A small gearbox moves a toy cat's legs. Needed: its right half, 100,000 a year. Datum: x forward, y up, z right from the joint with the left half (mm).
- Output gear at (3, 52): tip radius 10.8, z 3.5 to 8, on a 5.4 journal that passes out to the right. Its hub, 6.6 across, ends at z = 8.1.
- Clutch at (11.6, 61.8): 8.2 across, ends at z = 8.1, on a 2 mm pin to z = 10. Its wheel, radius 9.5, stays left of the joint.
- Worm wheel at (18.6, 53.1): radius 6.8, to z = 1.5, on a 1.5 pin to z = 6.
- Motor: 20.1 across, 15.1 over flats, axis in the joint through (19.5, 44.4), rising 6° forward, front 8.3 along it. Worm 5.3 across, from −3.4 to 6 along it.
- Left half: 3.4 spigots, 1.2 high, for 2 mm screws with 3.8 heads, at (23.2, 66), (12.6, 40.8), (−11.8, 54).
- Body shell: 2.7 hole at (−3.3, 42.8), z 11.3 to 13.7.
- A crank sweeps from z = 11.3, up to 12.9 from the output's axis, and stays in front of x = −1.8.
- Output: up to 0.22 N m.

The case must keep three gear axes at their distances under a tooth force of 0.22 / 0.0105 = 21 N, and close over everything from one side. Moulded ABS, 1.4 mm thick, is enough for that.

- The wall follows each gear as its own lobe with 0.3 mm or more of room. That stays compact and is stiffer than a flat-sided box.
- Inside corners have a 0.7 mm radius and outside ones 2.1, so the wall keeps its thickness round them.
- Pins sit in blind bores, 0.05 mm over size, with countersunk mouths, because all of them must find their holes at once.
- The output journal turns in a plain 5.6 mm bore, and a ring round it takes the hub's end thrust.
- Half a cradle, 10 mm long, holds the front of the motor.
- Three lugs take the screws and fit over the spigots. The lower screw's axis stands 1.7 mm from the wall of the worm's trough, and its head, 1.9 mm in radius, would run 0.2 mm into it. So a round recess 4 mm across is sunk into that wall from z = 2.4 up, which leaves 1.1 mm of it. A recess of 4.2 would cut into the output gear's lobe, 2.07 mm from the axis.
- The outer face ends at z = 10. The boss that closes the clutch pin's bore goes on to 11.1, still 0.2 mm clear of the crank. Only the motor's cradle, to 11.5, and the peg for the body shell go further, and both stand outside the crank's sweep, the cradle over 9 mm in front of it.

The model, in FreeCAD:

```python
"""Gearbox right."""

import FreeCAD as App
import Part
from FreeCAD import Vector
from math import acos, atan2, copysign, cos, degrees, dist, radians, sin, tan

HIP = (3, 52)
THIN_WALL = 1.4
DRAFT, WELL_DRAFT, SHUT_OFF = 1, 0.7, 3  # the last on the open end of the motor's cradle, where the mould shuts steel on steel
PLAY = 0.1
LEAD_IN = 0.4
GATE_ROOM = 0.6  # free over a gate, whose vestige stands up to 0.5 proud
CLEAR = 2.2
WELL = 4  # room for a screw's head
BOSS = 4.2
DC_MOTOR_D = 20.1
DC_MOTOR_FLATS = 15.1
DC_MOTOR_BOSS = 6.1
FINE_MODULE, PINION_TEETH, SHIFT = 0.4, 10, 0.3
X, Y, Z = Vector(1, 0, 0), Vector(0, 1, 0), Vector(0, 0, 1)


def polar(origin, reach, angle):
    return (origin[0] + reach * cos(radians(angle)), origin[1] + reach * sin(radians(angle)))


def bearing(a, b):
    return degrees(atan2(b[1] - a[1], b[0] - a[0]))


def apex(a, from_a, b, from_b):
    """The point left of the line from a to b at these distances from both."""
    return polar(a, from_a, bearing(a, b) + degrees(acos((from_a ** 2 + dist(a, b) ** 2 - from_b ** 2) / (2 * from_a * dist(a, b)))))


MODULE, WORM_D, WORM_SPAN, WORM_TEETH, CLUTCH_TEETH, OUTPUT_TEETH = 0.5, 4.6, (-3.4, 6), 32, 46, 42
WORM, MOTOR_LEAN, MOTOR_FACE, CRADLE_LENGTH = (19.5, 44.4), 6, 8.3, 10
WORM_WHEEL = polar(WORM, (FINE_MODULE * WORM_TEETH + WORM_D) / 2, 90 + MOTOR_LEAN)
CLUTCH = apex(HIP, MODULE * (OUTPUT_TEETH + PINION_TEETH) / 2, WORM_WHEEL, FINE_MODULE * (CLUTCH_TEETH + PINION_TEETH) / 2)
WORM_WHEEL_Z = (-1, 1.5)
WORM_PINION_END = -4.7
CLUTCH_D = 8.2
CLUTCH_END = 8.1
GEAR_PIN = 2
WORM_PIN = 1.5
WORM_PIN_Z = (-8, 6)
CLUTCH_PIN_Z = (-10, 10)
JOURNAL = 5.4
OUTPUT_HUB = 6.2
CASE_PINS = ((CLUTCH, GEAR_PIN, CLUTCH_PIN_Z, (-CLUTCH_END, CLUTCH_END)), (WORM_WHEEL, WORM_PIN, WORM_PIN_Z, (WORM_PINION_END, WORM_WHEEL_Z[1])))  # place, size, ends, faces of its gear
CASE_HALF, CASE_LUGS, CASE_LUG_Z, CASE_PEG, PEG, PEG_HIGH = 10, ((23.2, 66), (12.6, 40.8), (-11.8, 54)), (-6.3, 2.4), (-3.3, 42.8), 2.6, 3.6
CASE_LUG, CASE_SPIGOT, CASE_WEB = 5.4, (3.4, 1.2), (13.3, 44.2)  # the web shuts the gap between the lower lug and the worm's trough
CASE_ROUND, CASE_BLEND = THIN_WALL / 2, 1  # the radius of inside corners, whose outside has one wall more; between the low lobes


def Taper(at, d, z0, z1, draft=DRAFT):
    """A boss or hole along Z with draft: d across at z0, growing toward z1."""
    base, way = Vector(*at, z0), Vector(0, 0, z1 - z0)
    if not draft:
        return Part.makeCylinder(d / 2, abs(z1 - z0), base, way)
    grown = d / 2 + abs(z1 - z0) * tan(radians(draft))
    return Part.makeCone(d / 2, grown, abs(z1 - z0), base, way)


def Spigot(at, d, z0, z1, draft=DRAFT):
    """A boss or peg like Taper, with a lead-in at its tip z0."""
    way, neck, root = copysign(1, z1 - z0), *(d / 2 + high * tan(radians(draft)) for high in (LEAD_IN, abs(z1 - z0)))
    section = Part.makePolygon([Vector(0, 0, z0), Vector(neck - LEAD_IN, 0, z0), Vector(neck, 0, z0 + way * LEAD_IN),
                                Vector(root, 0, z1), Vector(0, 0, z1), Vector(0, 0, z0)])
    return Part.Face(section).revolve(Vector(0, 0, 0), Z, 360).translated(Vector(*at, 0))


def spot(at, angle=0):
    return App.Placement(Vector(*at, 0), App.Rotation(Z, angle))


def rod(at, d, z0, z1):
    return Taper(at, d, z0, z1, draft=0)


def barrel(radius, start, end):
    """A cylinder along X, its seam underneath."""
    return Part.makeCylinder(radius, end - start, Vector(0, 0, start)).rotated(Vector(0, 0, 0), Y, 90)


MOTOR = spot(WORM, MOTOR_LEAN)  # its X runs along the posture motor from the mesh


def lobes_outline(a, radius_a, b, radius_b, corner, z):
    """Two overlapping circles, with the corners between them rounded."""
    left = apex(a, radius_a + corner, b, radius_b + corner)
    right = apex(b, radius_b + corner, a, radius_a + corner)
    a_left, a_right = (polar(a, radius_a, bearing(a, centre)) for centre in (left, right))
    b_left, b_right = (polar(b, radius_b, bearing(b, centre)) for centre in (left, right))

    def hollow(centre, p, q):
        return polar(centre, corner, bearing(centre, ((p[0] + q[0]) / 2, (p[1] + q[1]) / 2)))

    arcs = ((a_left, polar(a, radius_a, bearing(b, a)), a_right),
            (a_right, hollow(right, a_right, b_right), b_right),
            (b_right, polar(b, radius_b, bearing(a, b)), b_left),
            (b_left, hollow(left, b_left, a_left), a_left))
    return Part.Wire([Part.Arc(*(Vector(*point, z) for point in arc)).toShape() for arc in arcs])


def case_tier(more, deep, *lobes):
    """One lobe round a gear, or two of one depth: place and radius of each."""
    high = deep + more
    grow = high * tan(radians(DRAFT))
    if len(lobes) > 1:
        (a, reach_a), (b, reach_b) = lobes
        corner = CASE_ROUND + THIN_WALL - more
        tier = Part.makeLoft([lobes_outline(a, reach_a + more + grow, b, reach_b + more + grow, corner, 0),
                              lobes_outline(a, reach_a + more, b, reach_b + more, corner + grow, high)], True, True)
    else:
        at, reach = lobes[0]
        tier = Part.makeCone(reach + more + grow, reach + more, high, Vector(*at, 0))
        tier.rotate(Vector(*at, 0), Z, bearing(at, WORM))  # the seam is buried in the next lobe
    return tier.makeFillet(CASE_ROUND + more, [edge for edge in tier.Edges if edge.CenterOfMass.z > high - 0.01])


def off_seam(edges):
    return [edge for edge in edges if not edge.Degenerated and abs(edge.CenterOfMass.z) > 0.01]


def case_trough(more, start, end, wide, deep, bore=0):
    """The room along the motor's axis for the worm or, with a bore, for the can. It is rounded but for its rear end, where the can's is open and leans."""
    high, half_wide = deep + more, wide / 2 + more
    grow = high * tan(radians(DRAFT))
    trough = Part.makeWedge(start, -high, -half_wide, -half_wide - grow, start - grow,
                            end, 0, half_wide, half_wide + grow, end + grow).rotated(Vector(0, 0, 0), X, -90)
    if bore:
        middle = (start + end) / 2
        trough = trough.common(barrel(bore / 2 + more, middle - (end - start), middle + (end - start)))
    trough = trough.makeFillet(CASE_ROUND + more, [edge for edge in off_seam(trough.Edges) if edge.CenterOfMass.x < end - 1])
    if bore:
        beyond = Part.makeBox(10, 60, 60, Vector(end, -30, -30))
        trough = trough.cut(beyond.rotated(Vector(end, 0, 0), Y, -SHUT_OFF))
    return trough.transformed(MOTOR.toMatrix())


def case_form(more=0):
    """The room for the gears in one half of the gearbox, a lobe for each, grown by so much. Outside, the lobes are blended into each other."""
    radius = lambda teeth, module, shift=0: module * (teeth / 2 + 1 + shift) + 0.3
    clutch_wheel, worm_wheel, low = (CLUTCH, radius(CLUTCH_TEETH, FINE_MODULE, -SHIFT)), (WORM_WHEEL, radius(WORM_TEETH, FINE_MODULE)), CASE_LUG_Z[1] - THIN_WALL
    lobes = [case_trough(more, MOTOR_FACE - more, MOTOR_FACE + CRADLE_LENGTH, DC_MOTOR_FLATS, DC_MOTOR_D / 2 + 2, DC_MOTOR_D + PLAY),
             case_tier(more, 2, worm_wheel),
             case_trough(more, WORM_SPAN[0] - GATE_ROOM - PLAY - more, MOTOR_FACE - THIN_WALL + 2 * more, WORM_D + 2, WORM_D / 2 + 1),
             case_tier(more, low, clutch_wheel),
             case_tier(more, CASE_HALF - THIN_WALL, (HIP, radius(OUTPUT_TEETH, MODULE, -SHIFT)), (CLUTCH, CLUTCH_D / 2 + 0.4))]
    form = lobes[0]
    for lobe in lobes[1:]:
        before = Part.Compound(off_seam(form.Edges + lobe.Edges))
        form = form.fuse(lobe).removeSplitter()
        if more:
            # the edges where the lobe meets the others
            fresh = []
            for edge in off_seam(form.Edges):
                middle = Part.Vertex(edge.valueAt((edge.FirstParameter + edge.LastParameter) / 2))
                if middle.distToShape(before)[0] > 0.001:
                    fresh.append(edge)
            form = form.makeFillet(CASE_ROUND if lobe is lobes[-1] else CASE_BLEND, fresh)
    return form


def case_room():
    room = case_form()
    room = room.fuse(barrel(DC_MOTOR_BOSS / 2 + 0.05, MOTOR_FACE - 2, MOTOR_FACE + 1).transformed(MOTOR.toMatrix()))
    # thrust rings, and the pins' seats in them
    room = room.cut(rod(HIP, OUTPUT_HUB + 1.8, CLUTCH_END + PLAY, CASE_HALF))
    for at, d, ends, faces in CASE_PINS:
        face = faces[1] + PLAY
        room = room.cut(rod(at, BOSS, face, CASE_HALF))
        room = room.fuse(rod(at, d + PLAY / 2, 0, ends[1] + PLAY))
        room = room.fuse(Taper(at, d + PLAY / 2, face + LEAD_IN, face, 45))
    return room.removeSplitter()


def case_lug(at, toward):
    """A lug round a screw, reaching toward the case."""
    sections = []
    for z in (0, CASE_LUG_Z[1]):
        r = CASE_LUG / 2 - z * tan(radians(DRAFT))
        sections.append(Part.Wire([
            Part.LineSegment(Vector(0, -r, z), Vector(3, -r, z)).toShape(),
            Part.Arc(Vector(3, -r, z), Vector(3 + r, 0, z), Vector(3, r, z)).toShape(),
            Part.LineSegment(Vector(3, r, z), Vector(0, r, z)).toShape(),
            Part.Arc(Vector(0, r, z), Vector(-r, 0, z), Vector(0, -r, z)).toShape(),
        ]))
    return Part.makeLoft(sections, True, True).transformed(spot(at, bearing(at, toward)).toMatrix())


half = case_form(THIN_WALL)
added = [case_lug(at, toward) for at, toward in zip(CASE_LUGS, (CLUTCH, HIP, HIP))]
added.append(rod(CASE_WEB, 3, 0, THIN_WALL))
for at, _, ends, _ in CASE_PINS:
    added.append(Taper(at, BOSS, ends[1] + 1.1, 0.5))
added.append(Spigot(CASE_PEG, PEG - 0.05, CASE_HALF + PEG_HIGH, CASE_HALF - THIN_WALL, WELL_DRAFT))
for shape in added:
    half = half.fuse(shape)
half = half.removeSplitter()

half = half.cut(case_room())
half = half.cut(rod(HIP, JOURNAL + 2 * PLAY, 0, CASE_HALF))
# the lower screw's head reaches into the wall of the worm's trough
well = Taper(CASE_LUGS[1], WELL, CASE_LUG_Z[1], CASE_HALF, WELL_DRAFT)
well.rotate(Vector(*CASE_LUGS[1], 0), Z, -90)  # its seam on the open side
half = half.cut(well)
wide, high = CASE_SPIGOT
for at in CASE_LUGS:
    half = half.cut(rod(at, CLEAR, 0, CASE_LUG_Z[1]))
    half = half.cut(rod(at, wide + PLAY, 0, high))

result = half.removeSplitter()
Part.show(result)
```
